This red deck joins the hull of a tabletop sprayer model to everything above. Datum: x forward, y from the centreline, z up from the hull's rim.

- Hull rim: 92 wide, x −107.5 to 100. M3 screws come up at (−92, ±38) and (73, ±38).
- A front guard hangs below: M3 at (109, ±38).
- Top at z 22. Two tank pedestals at x −65 and 49, 12 long, 76 wide, each with a 3 mm dowel at y 0 and M3 screws from below at y ±28.
- Cannon deck and hood, M3 from below: (−88, ±30), (82, ±28).
- A cable plug comes down through the hood's slot at (90, 0), 24 across, 8 long. A screwdriver goes up through it to two M3 screws inside the hood, at (90, ±8).
- Dummy sensors, 10.5 square with 5.5 mm pegs, at x −94.5 and 113, z 5.5, inner face at y ±67.

The rear should show a handle and bolt heads. Leaning puts 76 N on the rear pedestal. Twenty a year.

The screws above come from below, so the deck is a shell open underneath, with 1.5 mm walls. The top thickens to 4 mm at each screw. Bosses of 9 mm at the hull and guard screws hold M3 inserts.

A 1.5 mm rib follows the hull's rim and stands on it. The pedestals end at y ±38, only 6.5 mm inside the rib, so their load reaches the hull over a short span of roof. Blind 3.2 mm holes take the dowels, and a slot passes the cable plug and the screwdriver.

The sides and ends lean in and the corners are cut, like folded plate. Recesses with peg holes take the sensors. The rear wall is solid across the hull's width up to z 13, and 1.5 mm thick above and beside that. The handle and bolt heads are printed on it.

It is printed in PLA, upright in fine layers. The supports stand inside, with a few outside under the handle and bolt heads, and the painted top stays clean.

The part in build123d (millimetres):

```python
"""Deck. z = 0 is the table, 66 below the hull's rim (DECK_Z)."""

from build123d import *

RIGHT, LEFT = SIDES = (-1, 1)
UP = (Align.CENTER, Align.CENTER, Align.MIN)
DOWN = (Align.CENTER, Align.CENTER, Align.MAX)
WALL = 1.5  # three beads
PAD = 4  # plastic under a screw head
GLUE = 0.1  # each side of a glued peg
LEAD = 0.4  # lead-in chamfer
INSERT_ROOM = 6
BOSS_D = 9
M3_CLEAR = 3.4
DOWEL_D = 3
HULL_Y = 46
HULL_Z = 25
DECK_Z = 66
PANEL_T, PANEL_OUTLINE = 1.5, [(-100, HULL_Z), (-100, 40), (-109, DECK_Z)]
HULL_REAR = [(x + PANEL_T, z) for x, z in PANEL_OUTLINE]
HULL_FRONT = [(82, HULL_Z), (100, 48)]
TOWERS = [(-92, 38), (73, 38)]
DECK_TOP = 88
DECK_SECTION = [(69.5, DECK_Z), (65.5, 87), (64, DECK_TOP)]
DECK_REAR = [(-112.5, DECK_Z), (-104, DECK_TOP)]
DECK_FRONT = [(120, DECK_Z), (118, 81), (100, DECK_TOP)]
DECK_CORNERS = [
    [(-109, 68, 74.5), (-47, 65.5, 87), (-106.5, 62, 81)],
    [(-106.5, 62, 81), (-47, 64, DECK_TOP), (-104, 51, DECK_TOP)],
    [(25, 65.5, 87), (118, 67.5, 76.5), (100, 50, DECK_TOP)],
]
HANDLE, HANDLE_H = [(29.5, 9), (25, 18.5), (-25, 18.5), (-29.5, 9), (-25.5, 9), (-22.5, 15.5), (22.5, 15.5), (25.5, 9)], 4
DECK_STUDS = [(48, 13, 11, 1), (48, 13, 6.5, 3), (58.5, 8.5, 4.5, 1.5)]  # across, up the face, diameter, height
DECK_KEYS, DECK_BAR = [(-20.5, 12, 4.5, 1), (13, 13.5, 2.5, 1)], (-6.5, 12.5, 15, 2.5, 1)  # the bar: across, up the face, length, width, height
DIMPLE = 0.5  # depth of the dimples in the studs' faces, half as wide as the studs
CUBE_XS, CUBE_Y, CUBE_Z, CUBE, CUBE_L = (-94.5, 113), 67, 71.5, 10.5, 11
PROBE_D = 5.5
PROBE_SUNK = 4
GUARD_SCREW = (109, 38)
TANK_Y = 79
PEDESTAL_XS = (-65, 49)
TANK_SCREW_Y = 28
SHELF_SCREW = (-88, 30)
HOOD_SCREW = (82, 28)
SWITCH_SCREW = (90, 8)
HARNESS_SLOT = (24, 8)  # in hood and deck, for the plug and the driver


def both_sides(*points):
    """Each point (x, y, ...) on the right and on the left."""
    return [(x, side * y, *rest) for x, y, *rest in points for side in SIDES]


def both_ends(rows):
    """Each row (u, ...) at u and at -u of a face."""
    return [(side * u, *rest) for u, *rest in rows for side in SIDES]


def at_height(points, z, turn=(0, 0, 0)):
    return [Location((x, y, z), turn) for x, y in points]


def outboard(side, point, y):
    """At the point (x, z) and y from the middle, with z pointing out of that side."""
    return Location((point[0], side * y, point[1]), (-90 * side, 0, 0))


def slab(xs, ys, zs, mode=Mode.ADD):
    """A box between two x, two y and two z."""
    with Locations((sum(xs) / 2, sum(ys) / 2, sum(zs) / 2)):
        Box(abs(xs[1] - xs[0]), abs(ys[1] - ys[0]), abs(zs[1] - zs[0]), mode=mode)


def pocket(places, d, depth):
    """Holes with a lead-in, sunk along -z of each place."""
    with Locations(*places):
        Cylinder(d / 2, depth, align=DOWN, mode=Mode.SUBTRACT)
        Cone(d / 2, d / 2 + LEAD, LEAD, align=DOWN, mode=Mode.SUBTRACT)


def insert_pocket(places, thread, depth=INSERT_ROOM):
    with Locations(*places):
        Cylinder((thread + 1) / 2, depth, align=DOWN, mode=Mode.SUBTRACT)


def across(a, b):
    """A facet that runs straight across, through two points (x, z)."""
    return [(a[0], 0, a[1]), (a[0], 1, a[1]), (b[0], 0, b[1])]


def whole(section):
    return [*section, *[(-y, z) for y, z in reversed(section)]]


def faceted(section, xs, facets=(), wall=0):
    """The half section (y, z) drawn along x and cut by the facets on both sides. With a wall: the room inside it."""
    with BuildPart() as body:
        with BuildSketch(Plane.YZ.offset(xs[0] + wall)):
            Polygon(*whole(section), align=None)
            if wall:
                offset(amount=-wall, kind=Kind.INTERSECTION)
        extrude(amount=xs[1] - xs[0] - 2 * wall, dir=(1, 0, 0))
        for corners in facets:
            for side in SIDES:
                a, b, c = (Vector(x, side * y, z) for x, y, z in corners)
                out = (b - a).cross(c - a).normalized()
                out = out if out.dot(a - body.part.center()) > 0 else -out
                split(bisect_by=Plane(a - out * wall, z_dir=out), keep=Keep.BOTTOM)
                if abs(out.Y) < 1e-9:
                    break
    return body.part


FLIP = (180, 0, 0)
TOWER_POINTS = both_sides(*TOWERS)
GUARD_POINTS = both_sides(GUARD_SCREW)
TANK_POINTS, TANK_DOWELS = both_sides(*[(x, TANK_SCREW_Y) for x in PEDESTAL_XS]), [(x, 0) for x in PEDESTAL_XS]
SHELF_POINTS, HOOD_POINTS = both_sides(SHELF_SCREW), both_sides(HOOD_SCREW)
CUBE_PLACES = [outboard(side, (x, CUBE_Z), CUBE_Y) for x in CUBE_XS for side in SIDES]


def harness_slot():
    with BuildSketch(Plane.XY.offset(DECK_TOP)) as slot:
        with Locations((SWITCH_SCREW[0], 0)):
            SlotOverall(*HARNESS_SLOT, rotation=90)
    return slot.sketch


def deck_body(wall=0):
    facets = [across(*DECK_REAR), across(*DECK_FRONT[:2]), across(*DECK_FRONT[1:]), *DECK_CORNERS]
    return faceted(DECK_SECTION, (DECK_REAR[0][0] - 5, DECK_FRONT[0][0] + 5), facets, wall)


(foot_x, foot_z), (head_x, head_z) = DECK_REAR
rear = Plane((foot_x, 0, foot_z), x_dir=(0, -1, 0), z_dir=(foot_z - head_z, 0, head_x - foot_x))
height = DECK_TOP - DECK_Z
screws = TANK_POINTS + SHELF_POINTS + HOOD_POINTS
with BuildPart() as room:
    add(deck_body(WALL))
    extrude(room.faces().sort_by(Axis.Z)[0], amount=WALL)
    with BuildSketch(Plane.XY.offset(DECK_Z)):  # a rib that stands on the hull's rim, and the bosses
        with Locations(((HULL_REAR[-1][0] + HULL_FRONT[1][0]) / 2, 0)):
            Rectangle(HULL_FRONT[1][0] - HULL_REAR[-1][0], 2 * HULL_Y)
            Rectangle(HULL_FRONT[1][0] - HULL_REAR[-1][0] - 2 * WALL, 2 * (HULL_Y - WALL), mode=Mode.SUBTRACT)
        with Locations(*TOWER_POINTS, *GUARD_POINTS):
            Circle(BOSS_D / 2)
    extrude(amount=height, mode=Mode.SUBTRACT)
    slab((foot_x, HULL_REAR[-1][0]), (-HULL_Y, HULL_Y), (DECK_Z, DECK_TOP), Mode.SUBTRACT)
    with Locations(*at_height(screws, DECK_TOP)):
        Cylinder(BOSS_D / 2, PAD, align=DOWN, mode=Mode.SUBTRACT)
    with Locations(*at_height(TANK_DOWELS, DECK_TOP)):
        Cylinder(BOSS_D / 2, PAD + 1.6, align=DOWN, mode=Mode.SUBTRACT)
    for x in CUBE_XS:
        for side in SIDES:
            slab((x - 7, x + 7), (side * (CUBE_Y - PROBE_SUNK - 2), side * TANK_Y), (DECK_Z, DECK_TOP), Mode.SUBTRACT)
with BuildPart() as deck:
    add(deck_body())
    add(room.part, mode=Mode.SUBTRACT)
    with BuildSketch(rear):
        Polygon(*HANDLE, align=None)
    extrude(amount=HANDLE_H, dir=rear.z_dir)
    for u, v, d, proud in both_ends(DECK_STUDS) + DECK_KEYS:
        with Locations(rear.location * Pos(u, v)):
            Cylinder(d / 2, proud, align=UP)
    for u, v, d, proud in both_ends(DECK_STUDS[1:]):
        with Locations(rear.location * Pos(u, v, proud)):
            Cylinder(d / 4, DIMPLE, align=DOWN, mode=Mode.SUBTRACT)
    with BuildSketch(rear):
        with Locations(DECK_BAR[:2]):
            SlotOverall(*DECK_BAR[2:4])
    extrude(amount=DECK_BAR[4], dir=rear.z_dir)
    with Locations(*at_height(screws, DECK_TOP)):
        Cylinder(M3_CLEAR / 2, PAD, align=DOWN, mode=Mode.SUBTRACT)
    pocket(at_height(TANK_DOWELS, DECK_TOP), DOWEL_D + 2 * GLUE, PAD)
    extrude(harness_slot(), amount=-WALL, mode=Mode.SUBTRACT)
    insert_pocket(at_height(TOWER_POINTS + GUARD_POINTS, DECK_Z, FLIP), 3)
    with Locations(*CUBE_PLACES):
        Box(CUBE + 2 * GLUE, CUBE + 2, CUBE_L, align=UP, mode=Mode.SUBTRACT)
    pocket(CUBE_PLACES, PROBE_D + 2 * GLUE, PROBE_SUNK)

result = deck.part
```
